A sensor glove for stroke patients needs a band that holds it at the wrist and opens so that a stiff hand can get in; 200 are needed a year. The gloved wrist is 63 mm wide and 50 mm high, two half rounds of 25 mm radius joined by 13 mm flats, and the glove's knit edge runs about 9 mm in under the band's front edge, where the upper half is sewn to it. A hook tab 18 mm wide, from 18 to 36 mm behind that front edge, is sewn to one end underneath and must grip the outside of the other for 62° round the thumb side; the band lies on sweating skin, is machine-washed, and may reach 45 mm up the forearm.

The tab must grip wherever it lands, so the whole band is plush loop fabric and needs no separate landing strip. It is cut flat as a plain rectangle and rolled round the wrist.

The inside follows the 63 x 50 mm wrist. At 3 mm thick, the middle of the cloth measures 2 x 13 + 2π x 26.5 = 192.5 mm round. A 1 mm gap underneath keeps the ends from overlapping into a ridge, and leaves a blank about 191.5 mm long.

The band is 38 mm wide. The tab runs from 18 to 36 mm behind the front edge, so plush lies under the whole tab with 2 mm to spare, still within the 45 mm allowed. A 33 mm band would let 3 mm of the tab overhang, which gives staff an edge to lift. But the hooks on those 3 mm would face the bare forearm and could scratch it, on a patient who may not feel it, so staff lift the tab by its end on the thumb side. Round the thumb side the tab covers about 6.5 + 28 x 1.08 = 37 mm, so it grips on roughly 37 x 18 mm.

The part in build123d (millimetres):

```python
"""Cuff. Plush loop fabric round the wrist; its ends meet underneath."""

from build123d import *

CUFF_WIDE, CUFF_THICK, WRIST_R, WRIST_FLAT, CUFF_GAP = 38, 3, 25, 13, 1  # wide enough to keep all the tab's hooks off the skin

with BuildPart() as cuff:
    with BuildSketch(Plane.YZ):
        SlotCenterToCenter(WRIST_FLAT, 2 * (WRIST_R + CUFF_THICK))
        SlotCenterToCenter(WRIST_FLAT, 2 * WRIST_R, mode=Mode.SUBTRACT)
        with Locations((0, -WRIST_R)):
            Rectangle(CUFF_GAP, 4 * CUFF_THICK, mode=Mode.SUBTRACT)
    extrude(amount=-CUFF_WIDE)

result = cuff.part
```
